- Balances the scrubbing head of a floor robot: 8 kg circles at 3.2 mm radius, 2,250 rpm, on the key's side of the motor shaft.
- Shaft: 14 mm, with a 5 x 5 key that stands 2 mm out of it.
- Datum: the shaft's shoulder, 20 mm in diameter, facing down. The part seats against it. From below, a 25 mm eccentric sleeve is clamped against the part.
- Fixed deck plate: 2 mm above datum. Bearing cover, circling with the pad: 8 mm below datum.
- Four nuts hang from the deck plate; their nearest corners are 98 mm from the shaft's axis.
- Force through the bore: about 1,420 N, turning with the shaft.
- Damp air, some spray.
- One per machine, 150 a year.

The moment to cancel is 8 kg x 3.2 mm = 25.6 kg mm, in a space only 10 mm high. Reach is therefore worth more than thickness.

A 6 mm steel plate leaves 2 mm to the deck plate above and 2 mm to the bearing cover below. Its rim has a radius of 96 mm, 2 mm inside the nuts. Nearly half a disc on the side away from the key gives about 27 kg mm. A full disc would balance itself and do nothing, so the key's side is cut back to a neck 38 mm wide. That leaves 9.7 mm of steel beyond the keyway.

The outline is laser cut from mild steel, which is heavy and cheap, and the plate is zinc plated against damp and spray. The bore is then reamed to 14 mm and the keyway broached, because the plate's angle to the eccentric must be right. Grease keeps rust from these cut faces. The weight pulls away from the key, so the shaft bears on the keyway's side of the bore, where the slot leaves 14 - 5 = 9 mm of width. Pressure there is 1,420 / (9 x 6) = 26 MPa, which is still little for mild steel.

The part in build123d (millimetres):

```python
"""Counterweight. z points up along the shaft's axis from the plate's lower face; the datum, the shaft's shoulder, lies at z = 6. The key is on the +x side."""

import math
from build123d import *

def box(u0, u1, v0, v1, radius=0):
    return [(u0, v0, radius), (u1, v0, radius), (u1, v1, radius), (u0, v1, radius)]


DECK_T = 6
SHAFT_D = 14
SUB, COMMON = Mode.SUBTRACT, Mode.INTERSECT
Z = Vector(0, 0, 1)


def rounded(points, inset=0):
    """A face through the corners (u, v, radius), listed anticlockwise, and set in by inset."""
    arcs = []
    for a, b, c in zip(points[-1:] + points[:-1], points, points[1:] + points[:1]):
        p = Vector(*b[:2])
        u, v = (p - Vector(*a[:2])).normalized(), (Vector(*c[:2]) - p).normalized()
        turn = math.atan2(u.cross(v).Z, u.dot(v))
        p += Z.cross(u + v) * (inset / (1 + u.dot(v)))
        radius = max(b[2] - math.copysign(1, turn) * inset, 0) if len(b) > 2 and b[2] else 0
        reach = radius * math.tan(abs(turn) / 2)
        arcs.append((p - u * reach, u, p + v * reach))
    edges = []
    for (a, u, b), (c, _, _) in zip(arcs, arcs[1:] + arcs[:1]):
        if (b - a).length > 1e-6:
            edges.append(Edge.make_tangent_arc(a, u, b))
        if (c - b).length > 1e-6:
            edges.append(Edge.make_line(b, c))
    return Face(Wire(edges))


KEYWAY_TO = SHAFT_D / 2 + 2.3  # DIN 6885, 5 x 5

with BuildPart() as p:
    with BuildSketch():
        Circle(96)
        add(rounded([(-100, -100), (-24, -100), (-7, -19, 8), (19, -19, 18), (19, 19, 18), (-7, 19, 8), (-24, 100), (-100, 100)]), mode=COMMON)
        Circle(SHAFT_D / 2, mode=SUB)
        add(rounded(box(0, KEYWAY_TO, -2.5, 2.5)), mode=SUB)
    extrude(amount=DECK_T)

result = p.part
```
